Each driven wheel of the robot is built up on its own plate at the bench, then hung under the chassis as a unit. Design that plate; 24 are needed a year, one shape for both sides. x counts outward from the robot's middle, y from the wheel's axle.

The rails' undersides are 49 mm above the axle: one 20 mm rail along x 275, two along y ±75. They offer M6 threads, open downward, at (180, ±75) and (275, ±60).

Below the plate hang two bearings, at x 205 and 275, each on M6 bolts at y ±28, with packers made to suit. The motor bracket has M6 bolts at (160, ±28), and two M3 screw ends point up at (177, ±30).

The wheel, 150 × 35 mm, is centred on x 240. It carries up to 580 N when someone steps on the base. The cover's wall is at x 298. Indoor dust and damp.

A flat 5 mm plate of S235, laser-cut, puts bearings and motor on one face, so they can be lined up before fitting. It is tumbled and zinc-plated.

The plate spans x 143 to 288 and is 170 mm long, so it reaches under all three rails. The outer bearing sits straight below the side rail. The inner one bends the plate between the other two: 145 N per bolt at 47 mm gives 6.8 N m, about 31 MPa across the holes.

At the plate's underside, 44 mm above the axle, the tyre is 121 mm long. The 42 × 130 mm opening clears it by 3.5 mm at the sides and over 4 mm at the ends.

The outer bearing's bolts end up under a rail, so all four bearing holes are countersunk on top. Two 6.6 mm holes clear the M3 screw ends. The plate is symmetrical about the axle and serves both sides.

The model, in CadQuery:

```python
"""Drive plate. It lies under the rails; x counts from the robot's middle, y from the axle."""

import cadquery as cq

RAIL = 20
SIDE_X = 275
END_Y = 275
AXLE_Y = -200
DRIVE_RAIL_Y = 2 * AXLE_Y + END_Y
PLATE = 5
CLEAR = {3: 3.4, 4: 4.5, 5: 5.5, 6: 6.6, 8: 9}  # ISO 273 clearance holes
SUNK_D = {4: 9, 5: 11.2, 6: 13.5}  # countersinks for ISO 10642
WHEEL_X = 240
BEARING_X = 2 * WHEEL_X - SIDE_X
BLOCK_BOLT_Y = 28
MOTOR_X = 143
BRACKET_BOLT_X = 160
DRIVE_PLATE_TO, DRIVE_PLATE_R, WHEEL_WAY, DRIVE_SCREW_X, DRIVE_SCREW_Y = 288, 5, (42, 130), 180, 60
GUARD_SCREW = (30, 34)
BLOCK_BOLTS = [(x, side * BLOCK_BOLT_Y) for x in (BEARING_X, SIDE_X) for side in (-1, 1)]
BRACKET_BOLTS = [(BRACKET_BOLT_X, side * BLOCK_BOLT_Y) for side in (-1, 1)]
DRIVE_SCREWS = [(x, side * y) for x, y in ((DRIVE_SCREW_X, END_Y + AXLE_Y), (SIDE_X, DRIVE_SCREW_Y)) for side in (-1, 1)]
GUARD_SCREWS = [(MOTOR_X + GUARD_SCREW[1], side * GUARD_SCREW[0]) for side in (-1, 1)]

wheel_way = (
    cq.Workplane("XY", origin=(WHEEL_X, 0, 0))
    .rect(*WHEEL_WAY)
    .extrude(PLATE)
    .edges("|Z")
    .fillet(DRIVE_PLATE_R)
)

base = (
    cq.Workplane("XY", origin=((MOTOR_X + DRIVE_PLATE_TO) / 2, 0, 0))
    .rect(DRIVE_PLATE_TO - MOTOR_X, DRIVE_RAIL_Y + END_Y + RAIL)
    .extrude(PLATE)
    .edges("|Z")
    .fillet(DRIVE_PLATE_R)
    .cut(wheel_way)
    .faces(">Z")
    .workplane(origin=(0, 0, PLATE))
    .pushPoints(DRIVE_SCREWS + BRACKET_BOLTS + GUARD_SCREWS)
    .hole(CLEAR[6])
    .faces(">Z")
    .workplane(origin=(0, 0, PLATE))
    .pushPoints(BLOCK_BOLTS)
    .cskHole(CLEAR[6], SUNK_D[6], 90)
)

result = base
```
